Lower half of a pet robot's neck, which nods on the body and carries the head's turn servo. Datum: nod axis at mid-width; x across, y rearward, z up; mm.

- Upper half meets it at z 0; 2 mm screws at (14.5, −16), (−20.6, −8).
- Turn servo: case x −16.7 to 6.1, 12.2 wide about y −20, 15.9 deep below z 0; ear screw (−19.2, −20); lead at the +x end.
- Turn bush: 4.5 across, 4.25 long, from below at (0, −20), flange seat z −21.
- Nod drive: horn arm 16 × 1.5, pointing forward at x 20.1 to 21.6, shared with the upper half. Opposite, a 3 mm pin on the axis, 9.5 long, reaches inward to x −13.9; this part may hold it from x −17.9 outward.
- The body's frame fills x −16.7 to 17.8 behind y −7.7.
- Cam: seat z −8, through screws (±8, −32), round each a recess in the cam's top, 4.1 across and 1.4 deep.
- Stops: 173 N from behind at x ±4, z −17; the head's flat frame, 18 ahead of the turn axis, at ±28° of turn.
- 20,000 yearly.

The neck has thin walls round a servo and takes blows at its stops, so I mould it in PA6 with 30 % glass. It is a 2.5 mm plate shaped as a fork, with a tub for the servo hanging below.

The tub's walls are about 1.35 mm and its floor 1.75 mm. The rear stop strikes at the level of that floor, which takes the thrust in its own plane; higher up, the thin wall would have to bend.

Two arms reach back to the nod axis, either side of the body's frame. One holds half the servo horn in a fitted pocket, so the horn is keyed to the neck without screws. The other ends in a 7 mm hub with a 2.97 mm hole for the pressed pin; a slide forms it.

The turn bush presses into a boss under the tub, in line with the servo's shaft. A wing each side has its face set at 28°, so it meets the head's frame flat. Two posts with 4 mm spigots locate the cam, and a slot lets the servo go in with its lead attached.

CAD program (CadQuery, mm):

```python
"""Neck lower. The nod axis, z 0 in the brief, lies at z = NOD_Z = 40 here."""

import math
import cadquery as cq

NOD_Z = 40
TURN_Y = -20
TURN = 25
OVERRUN = 3
TURN_STOP = TURN + OVERRUN
HEAD_Y = -39
WALL = 2
RIB = 1.6
DRAFT = 0.7
PIN_DRAFT = 0.6
PILOT_D = 1.6
CLEAR_D = 2.3
BOSS_D = 4.6
LEAD_IN = 0.3
PIN_D = 3
END_PLAY = 0.4
SPIGOT_D = 4
BUSH_D = 4.5
SERVO_L, SERVO_W, SERVO_UP, SERVO_DOWN, SERVO_AXIS = 22.8, 12.2, 6.8, 15.9, 6.1
SERVO_PITCH = 27.8
SERVO_COLLAR_H = 4
SPLINE_H = 3
SERVO_MID = SERVO_AXIS - SERVO_L / 2
SERVO_HOLES = [SERVO_MID - SERVO_PITCH / 2, SERVO_MID + SERVO_PITCH / 2]
SPLINE_TOP = SERVO_UP + SERVO_COLLAR_H + SPLINE_H
HORN_HUB_D, HORN_REACH, HORN_T, HORN_ROOT, HORN_TIP = 7.2, 16, 1.5, 5.2, 3.2
HORN_LOW, HORN_FACE, HORN_TOP = SPLINE_TOP - 2.5, SPLINE_TOP + 0.9, SPLINE_TOP + 1.2
NOD_SERVO_X, NOD_HORN_RISE = 4.5, 2.4  # the nod horn has the taller hub
NOD_HORN_X = NOD_SERVO_X + NOD_HORN_RISE
JOURNAL_L = 2
CRADLE_X = (-16.7, NOD_SERVO_X + HORN_LOW + JOURNAL_L)
NECK_T, NECK_REAR_Y, NECK_FRONT_Y, NECK_BOSS_H, TUB_WALL = 2.5, -12.3, -35.5, 7.5, 1.4
HORN_ARM_X, PIN_ARM_X, PIN_HUB_D = (CRADLE_X[1] + END_PLAY, 23.4), (-23.4, -17.9), 7
WING_FACE, WING_TIP = (16.5, 24), 3  # where a wing meets the head's frame, from the frame's middle
NECK_SCREWS = [(14.5, -16), (-20.6, -8)]
TURN_SCREW = (SERVO_HOLES[0], TURN_Y)  # the upper neck holds the other ear down, over the slot that the servo's lead goes in by
LEAD_SLOT = (3.9, 4)
NECK_TAPPED = [TURN_SCREW, *NECK_SCREWS]
TUB_FLOOR_Z, TURN_BUSH_Z = NOD_Z - SERVO_DOWN - 0.2, 19
CAM_SCREWS = [(-8, -32), (8, -32)]
CAM_Z = 30.5
CAM_T = 3
FRAME_REAR = HEAD_Y + WALL / 2
UP = (0, 0, 1)
DOWN = (0, 0, -1)


def post(at, way, d, length, draft=DRAFT):
    """A round post or core pin, d across at its start; with draft it grows along the way, with less than none it narrows."""
    at, way = cq.Vector(*at), cq.Vector(*way)
    if not draft:
        return cq.Workplane(obj=cq.Solid.makeCylinder(d / 2, length, at, way))
    return cq.Workplane(obj=cq.Solid.makeCone(d / 2, d / 2 + length * math.tan(math.radians(draft)), length, at, way))


def bore(at, way, depth, d, draft=0):
    """A cored hole with its lead-in."""
    return post(at, way, d, depth, -draft).union(post(at, way, d + 2 * LEAD_IN, LEAD_IN + 0.1, -45))


def pilot(at, way, depth):
    """For a thread-forming screw."""
    return bore(at, way, depth, PILOT_D + 0.05, PIN_DRAFT)


def rib(x0, x1, y0, y1, depth):
    """A drafted block that hangs below the nod axis."""
    return (
        cq.Workplane("XY")
        .polyline([(x0, y0), (x1, y0), (x1, y1), (x0, y1)])
        .close()
        .extrude(depth, taper=DRAFT)
        .mirror("XY")
        .translate((0, 0, NOD_Z))
    )


def across(x):
    """A workplane square to the nod axis."""
    return cq.Workplane("YZ", origin=(x, 0, NOD_Z))


def horn_seat():
    """Half of each lies in either half of the neck: the nod horn, and the way to its screw."""
    play = 0.03
    root, tip, reach = HORN_ROOT / 2 + play, HORN_TIP / 2 + play, HORN_REACH + play
    arm = (
        across(NOD_HORN_X + HORN_FACE - HORN_T - 0.05)
        .polyline([(0, -root), (-reach, -tip), (-reach, tip), (0, root)])
        .close()
        .extrude(HORN_T + 0.1)
    )
    hub = across(NOD_HORN_X + HORN_TOP + 0.05).circle(HORN_HUB_D / 2 + 0.03).extrude(-5)
    screw = across(NOD_HORN_X + HORN_TOP).circle(4.6 / 2).extrude(6)
    return arm.union(hub).union(screw)


def neck_outline():
    """A fork, with a wing each side that stops the head's frame past full turn."""
    c, s = math.cos(math.radians(TURN_STOP)), math.sin(math.radians(TURN_STOP))
    y = FRAME_REAR - TURN_Y
    face = [(x * c - y * s, x * s + y * c + TURN_Y) for x in WING_FACE]
    side = [(12, NECK_FRONT_Y), *face, (face[1][0], face[1][1] + WING_TIP), (HORN_ARM_X[1], NECK_REAR_Y), (HORN_ARM_X[1], 0)]
    return side + [(HORN_ARM_X[0], 0), (HORN_ARM_X[0], NECK_REAR_Y), (PIN_ARM_X[1], NECK_REAR_Y), (PIN_ARM_X[1], 0)] + [(-x, y) for x, y in side[::-1]]


def neck_half():
    """The plate and fork arms."""
    r = HORN_HUB_D / 2 + 1.8
    hub = across(HORN_ARM_X[0]).moveTo(-r, 0).threePointArc((0, -r), (r, 0)).close().extrude(HORN_ARM_X[1] - HORN_ARM_X[0])
    plate = cq.Workplane("XY", origin=(0, 0, NOD_Z - NECK_T)).polyline(neck_outline()).close().extrude(NECK_T)
    x = NOD_HORN_X + HORN_FACE
    return plate.union(hub).union(rib(x - HORN_T - RIB, x + RIB, -HORN_REACH - RIB, 0, 4.2)).cut(horn_seat())


def servo_pocket(more=0.0):
    """The turn servo's room in the lower neck."""
    half = SERVO_W / 2 + 0.25 + more
    return rib(SERVO_AXIS - SERVO_L - 0.25 - more, SERVO_AXIS + 0.25 - 0.6 * more, TURN_Y - half, TURN_Y + half, NOD_Z - TUB_FLOOR_Z + 1.3 * more)


def lead_slot():
    """The turn servo's lead goes down this with it."""
    return rib(SERVO_AXIS - 1, SERVO_AXIS + LEAD_SLOT[0], TURN_Y - LEAD_SLOT[1] / 2, TURN_Y + LEAD_SLOT[1] / 2, NECK_T + 1)


pin_hub = across(PIN_ARM_X[0]).circle(PIN_HUB_D / 2).extrude(PIN_ARM_X[1] - PIN_ARM_X[0])
nod_pin_hole = across(PIN_ARM_X[1]).circle((PIN_D - 0.03) / 2).extrude(-40)

neck = neck_half().union(pin_hub).cut(nod_pin_hole)
neck = neck.union(servo_pocket(TUB_WALL - 0.05))
neck = neck.union(post((0, TURN_Y, TURN_BUSH_Z), UP, BUSH_D + 3.6, TUB_FLOOR_Z - TURN_BUSH_Z - 1))
for x, y in NECK_TAPPED:
    neck = neck.union(post((x, y, NOD_Z - NECK_BOSS_H), UP, BOSS_D, NECK_BOSS_H - 1))
for x, y in CAM_SCREWS:
    neck = neck.union(post((x, y, CAM_Z + CAM_T / 2), UP, BOSS_D + 0.6, NOD_Z - CAM_Z - CAM_T / 2 - 1))
    neck = neck.union(post((x, y, CAM_Z + CAM_T / 2), DOWN, SPIGOT_D, 1.2, 0))
neck = neck.cut(servo_pocket()).cut(lead_slot())
neck = neck.cut(bore((0, TURN_Y, TURN_BUSH_Z), UP, 8, BUSH_D - 0.04))
for x, y in NECK_TAPPED:
    neck = neck.cut(pilot((x, y, NOD_Z), DOWN, NECK_BOSS_H - 1))
for x, y in CAM_SCREWS:
    neck = neck.cut(post((x, y, NOD_Z), DOWN, CLEAR_D - 0.2, 12, PIN_DRAFT))

result = neck
```
